Inside a painting robot's forearm, this shaft carries the turning motion of the tool flange from a gear to a hub. Positions are from the start of the gear's spline.
- Gear and hub both end in male involute splines: module 1, 38 teeth, 20°, 39 mm over the tips. They lie from 0 to 24 and from 222 to 246.
- It must slide on at the gear end, with at least 5 mm of end float, and sit without play on the hub.
- Another shaft turns round it, with a 47 mm bore. Larger parts stand at −6 and 258.
- A 22 mm hose runs through it, in guides 34 mm across that stand 3 mm out of each spline's end.
- Torque 32 N m, 45 N m peak.
- One per robot, 300 robots a year.

A hose through the middle and splines at both ends call for a tube. I saw it from drawn S355, 45 mm outside with a 4 mm wall, which leaves 1 mm all round inside the outer shaft. The 37 mm bore serves directly as the splines' inner diameter and clears the hose guides.

It is 252 mm long. Each end is broached 26 mm deep, up to a 4 mm groove that takes the chips. Those grooves leave the thinnest wall, 2.5 mm, and 45 N m stresses it at about 7 MPa. At the gear end the plain bore starts at 30 mm, 6 mm beyond the spline, and that is the end float. At the hub end it meets the spline's end and sets the tube's position; retaining compound takes out the play there. Both mouths have a 1.5 mm lead-in for blind assembly.

The model, in CadQuery:

```python
"""J6 drive tube."""

import math
import cadquery as cq

FOREARM = 775
EDGE = 0.5

B71910_WIDTH = 12
KM10_WIDTH = 11
J6_SPLINE, SPLINE_L, RUN_OUT = 38, 24, 12
SOCKET_L, CHIP_GROOVE, SPLINE_LEAD = 26, 4, 1.5  # the broached ends of the drive tubes
J6_TUBE = (45, 4)

J5_BEARING_Z, J5_SPACER_L = 209, 30
J5_NUT_Z = J5_BEARING_Z + 2 * B71910_WIDTH + J5_SPACER_L
J5_GEAR_SPLINE_END = J5_NUT_Z + KM10_WIDTH + 2 + RUN_OUT + SPLINE_L
J6_TUBE_FROM = J5_GEAR_SPLINE_END + 6
J6_HUB_TO = 155
J5_HUB_SPLINE_END = J6_HUB_TO + 5 + RUN_OUT + 3 + SPLINE_L
J6_HUB_SPLINE_END = J5_HUB_SPLINE_END + 12 + SPLINE_L
J6_TUBE_L = FOREARM - J6_HUB_SPLINE_END + SOCKET_L + CHIP_GROOVE - J6_TUBE_FROM


def polar(radius, angle):
    return radius * math.cos(math.radians(angle)), radius * math.sin(math.radians(angle))


def half_tooth(module, count, radius, shift=0):
    """Half of the angle that a 20 degree involute tooth takes at this radius."""
    pitch = module * count / 2
    angle = math.radians(20)
    press = math.acos(min(pitch * math.cos(angle) / radius, 1))
    thickness = module * (math.pi / 2 + 2 * shift * math.tan(angle))
    return math.degrees(thickness / (2 * pitch) + math.tan(angle) - angle - math.tan(press) + press)


def spline_flanks(module, count, shift):
    """Three points on each flank of a splined bore, in their order round it."""
    radii = [module * (count + rise) / 2 for rise in (-1.1, 0.2, 1.6)]
    flank = [(r, half_tooth(module, count, r, shift)) for r in radii]
    return [[polar(r, k * 360 / count + way * a) for r, a in flank[::-way]] for k in range(count) for way in (-1, 1)]


def splined_bore(count, start, length):
    flanks = spline_flanks(1, count, -0.5)
    profile = cq.Workplane("XY", origin=(0, 0, start)).moveTo(*flanks[-1][-1])
    for first, middle, last in flanks:
        profile = profile.lineTo(*first).threePointArc(middle, last)
    return profile.close().extrude(length)


d, inside = J6_TUBE[0], J6_TUBE[0] - 2 * J6_TUBE[1]
count = J6_SPLINE
length = J6_TUBE_L

shaft = (
    cq.Workplane("XY")
    .circle(d / 2)
    .circle(inside / 2)
    .extrude(length)
    .edges("%CIRCLE")
    .edges(cq.selectors.RadiusNthSelector(0))
    .chamfer(SPLINE_LEAD)
    .edges("%CIRCLE")
    .edges(cq.selectors.RadiusNthSelector(-1))
    .chamfer(EDGE)
)

for z in (SOCKET_L, length - SOCKET_L - CHIP_GROOVE):
    groove = cq.Workplane("XY", origin=(0, 0, z)).circle((inside + 3) / 2).extrude(CHIP_GROOVE)
    shaft = shaft.cut(groove)

for start in (0, length - SOCKET_L):
    shaft = shaft.cut(splined_bore(count, start, SOCKET_L))

result = shaft
```
